- The motor of a belt-driven lathe stands on a cradle hinged at the rear. This part ties the cradle's front edge to the column. It sets the belt's tension, and holds the motor up while the belt is changed.
- Datum: the pivot on the cradle, a 12 mm shoulder with 5.2 mm between its faces.
- Clamp: an M10 knob screw fixed in the column, 165 mm straight above the pivot when the belt is tight.
- As the belt stretches, the pivot sinks by up to 20 mm. To change the belt it is lifted 32 mm, and must then stay up with both hands free.
- The column's front sheet stands 45 mm in front of the pivot.
- Load: half the belt's pull, 1.5 × 7.5 N m / 26 mm / 2 = 216 N; with the motor hung up, half of 17 kg, 83 N.
- Dusty, dry; 300 a year.

One flat plate can do both jobs if its slot has a side pocket. It is laser-cut from 4.8 mm S235, which leaves 0.2 mm of play at each side on the pivot, and the pivot hole is drilled to 12.1 mm.

The slot is 10.5 mm wide for the M10 screw. Its centre line runs from 133 to 185 mm above the pivot, so from the working place at 165 it allows 20 mm of sinking and 32 mm of lift. At the lower end a pocket turns off 11 mm to the front. With the motor lifted, the plate is swung until the screw lies in this pocket, and the motor hangs on the pocket's upper edge.

The plate is 28 mm wide below and 40 at the top. At 28 mm throughout, the pocket would break out through the edge; now almost 10 mm of steel remains beside it. The belt's pull presses the pivot against the hole's upper edge with 216 N / (12 × 4.8 mm²) = 4 MPa.

The model, in OpenSCAD:

```openscad
// Motor stay. The slotted plate; its cross slot hooks over the clamp screw and holds the motor up.

$fn = 96;

PL5 = 4.76;
STAY_L = 165;
STAY_HOOK = STAY_L - 32;
STAY_SLOT_END = STAY_L + 20;  // the slot takes up 20 of the belt's length
STAY_SLOT_W = 10.5;

function unit(v) = v / norm(v);

// The arc of radius r that rounds corner q, between its neighbours p and s.
function corner(p, q, s, r) =
    let (
        u = unit(p - q),
        v = unit(s - q),
        half = acos(u * v) / 2,
        c = q + unit(u + v) * r / sin(half),
        t = q + u * r / tan(half) - c,
        start = atan2(t[1], t[0]),
        sweep = (180 - 2 * half) * sign(cross(-u, v)),
        n = ceil(abs(sweep) / 360 * $fn)
    )
    [for (i = [0 : n]) c + r * [cos(start + sweep * i / n), sin(start + sweep * i / n)]];

// A polygon through corners [u, v, radius].
module outline(points) {
    n = len(points);
    xy = [for (p = points) [p[0], p[1]]];
    polygon([
        for (i = [0 : n - 1])
            each corner(xy[(i + n - 1) % n], xy[i], xy[(i + 1) % n], points[i][2])
    ]);
}

module slot(a, b, width) {
    hull()
        for (p = [a, b])
            translate(p) circle(d = width);
}

// The profile is drawn in (y, z) and extruded along x.
translate([-PL5, 0, 0])
    rotate([90, 0, 90])
        linear_extrude(height = PL5)
            difference() {
                outline([
                    [-14, -14, 10],
                    [14, -14, 10],
                    [14, STAY_SLOT_END + 12, 8],
                    [-26, STAY_SLOT_END + 12, 8],
                    [-26, STAY_HOOK - 16, 8],
                    [-14, STAY_HOOK - 36, 8]
                ]);
                circle(d = 12.1);
                slot([0, STAY_HOOK], [0, STAY_SLOT_END], STAY_SLOT_W);
                slot([-11, STAY_HOOK], [0, STAY_HOOK], STAY_SLOT_W);
            }
```
